A boat's paddle motor sits half in a housing, and this part covers the other half and lets the shaft out. Measure z outboard from the end that goes into the housing.

The housing's seat is 24.2 x 20.2 with flats top and bottom, and its mouth is at z = 9.5. Seal there with a 20 x 1.5 O-ring. Two M2.5 set screws come from below at x = ±3, z = 6.5, their tips 9 from the axis; they must hold the cap against a 100 N pull.

The motor is 20 wide with flats 15 apart. Its front face is at z = 19.5, with a nose 6 across and 1.6 long, and its 2 mm shaft ends at z = 29. A soft washer, 7.2 across and 0.8 thick, seals the shaft and must not be clamped. The wheel's hub needs at least 5 mm of shaft beyond a 0.5 gap.

The part is splashed all the time. Our printers take rigid filament only. Quantity: 100 a year.

Rigid filament can't seal by stretching, so this PETG cap carries its seals in grooves. It prints solid, nose down, with the pockets upright. The O-ring groove's overhanging flank slopes at 45 degrees so that it prints unsupported.

That groove is 1 deep and 1.8 wide at its floor, centred at z = 2.9. With 0.1 play in the housing, the cord is squeezed 0.4 of 1.5, or 27%. The set screws' seats lie outside the ring and are blind, 1 mm deep. At 100 N the two tips bear on 2 x 2.5 x 1 = 5 mm², or 20 MPa.

The cap is 23 long, which leaves 5.5 mm of shaft for the hub after the gap. In the 3.5 mm front wall, the washer's gland is 7 across and reaches 1.1 beyond the motor's nose. The nose keeps the washer in, with 0.3 to spare. The shaft hole is 2.6, so only the washer touches the shaft. Tapered ribs steady the motor's front end.

CAD program (CadQuery, mm):

```python
"""Motor cap. z = 0 is the end that goes into the housing."""

import math

import cadquery as cq

LEAD_IN = 0.4
MOTOR_W, MOTOR_H, MOTOR_L = 20, 15, 25
NOSE_L = 1.6
POD_H = 24
POD_L = 21
CAP_W, CAP_H, CAP_OUT, CAP_R = 24, 20, 13.5, 2.5
CAP_SPIGOT = 9.5
CAP_SCREW_L = 3
CAP_SCREW_X = 3
CAP_SCREW_Z = 18
CAP_SCREW_SEAT_D = 2.6
MOTOR_PLAY, GRIP_RIB, GRIP_RIB_R, GRIP_RIB_L, GRIP_RIB_X = 0.1, 0.14, 0.7, 4.5, 5.4  # a side; tapered ribs take up the play at the motor's front end
SEAL_GROOVE = 1
SEAL_GROOVE_W = 1.8
SEAL_AT = 2.9
POD_BACK = 6
SHAFT_HOLE_D, GLAND_D, GLAND_L = 2.6, 7, 1.1  # GLAND_L: beyond the motor's nose, with room for the seal to swell


def double_d(width, height, corner):
    """A circle with two flats: the section of the motor and of what holds it."""
    r, y = width / 2, height / 2
    x = math.sqrt(r**2 - y**2)
    return (
        cq.Sketch()
        .segment((-x, -y), (x, -y))
        .arc((r, 0.0), (x, y))
        .segment((-x, y))
        .arc((-r, 0.0), (-x, -y))
        .assemble()
        .vertices()
        .fillet(corner)
    )


def cap_section(offset=0.0):
    return double_d(CAP_W + 2 * offset, CAP_H + 2 * offset, CAP_R + offset)


def motor_pocket():
    return double_d(MOTOR_W + 2 * MOTOR_PLAY, MOTOR_H + 2 * MOTOR_PLAY, 1)


def grip_ribs():
    """Where the ribs' axes stand in the wall of the motor's pocket: two along each flat and one on each round side."""
    sunk = MOTOR_PLAY + GRIP_RIB_R - GRIP_RIB
    return [(x, side * (MOTOR_H / 2 + sunk)) for side in (-1, 1) for x in (-GRIP_RIB_X, GRIP_RIB_X)] + [(side * (MOTOR_W / 2 + sunk), 0) for side in (-1, 1)]


length, seat = CAP_SPIGOT + CAP_OUT, POD_BACK + MOTOR_L - (POD_L - CAP_SPIGOT)
groove_z = SEAL_AT - SEAL_GROOVE_W / 2 - SEAL_GROOVE

cap = cq.Workplane("XY").placeSketch(cap_section()).extrude(length)
cap = cap.faces(">Z").edges().chamfer(1.5)

# Groove for the O-ring, its overhanging flank sloped for printing
groove_plane = cq.Workplane("XY", origin=(0, 0, groove_z))
core = groove_plane.placeSketch(cap_section(-SEAL_GROOVE)).extrude(SEAL_GROOVE + SEAL_GROOVE_W)
groove = groove_plane.circle(CAP_W).extrude(SEAL_GROOVE + SEAL_GROOVE_W).cut(core)
flank = groove_plane.placeSketch(cap_section()).extrude(SEAL_GROOVE, taper=45)
cap = cap.cut(groove).union(flank)

cap = cap.cut(cq.Workplane("XY").placeSketch(motor_pocket()).extrude(seat))
cap = cap.faces("<Z").edges().chamfer(LEAD_IN)

rib = cq.Solid.makeCone(GRIP_RIB_R - 1.5 * GRIP_RIB, GRIP_RIB_R, GRIP_RIB_L)
cap = cap.union(
    cq.Workplane("XY", origin=(0, 0, seat - GRIP_RIB_L))
    .pushPoints(grip_ribs())
    .eachpoint(lambda loc: rib.moved(loc), True)
)

# Gland for the shaft seal, which the motor's nose keeps in
cap = (
    cap.copyWorkplane(cq.Workplane(cq.Plane((0, 0, seat), (1, 0, 0), (0, 0, -1))))
    .pushPoints([(0, 0)])
    .cskHole(GLAND_D, GLAND_D + 2 * LEAD_IN, 90, NOSE_L + GLAND_L)
)
cap = cap.cut(cq.Workplane("XY").circle(SHAFT_HOLE_D / 2).extrude(length))

# Blind seats for the tips of the cap screws
cap = cap.cut(
    cq.Workplane("XZ", origin=(0, -CAP_H / 2, CAP_SCREW_Z - POD_L + CAP_SPIGOT))
    .pushPoints([(-CAP_SCREW_X, 0), (CAP_SCREW_X, 0)])
    .circle(CAP_SCREW_SEAT_D / 2)
    .extrude(-(CAP_SCREW_L - (POD_H - CAP_H) / 2))
)

result = cap
```
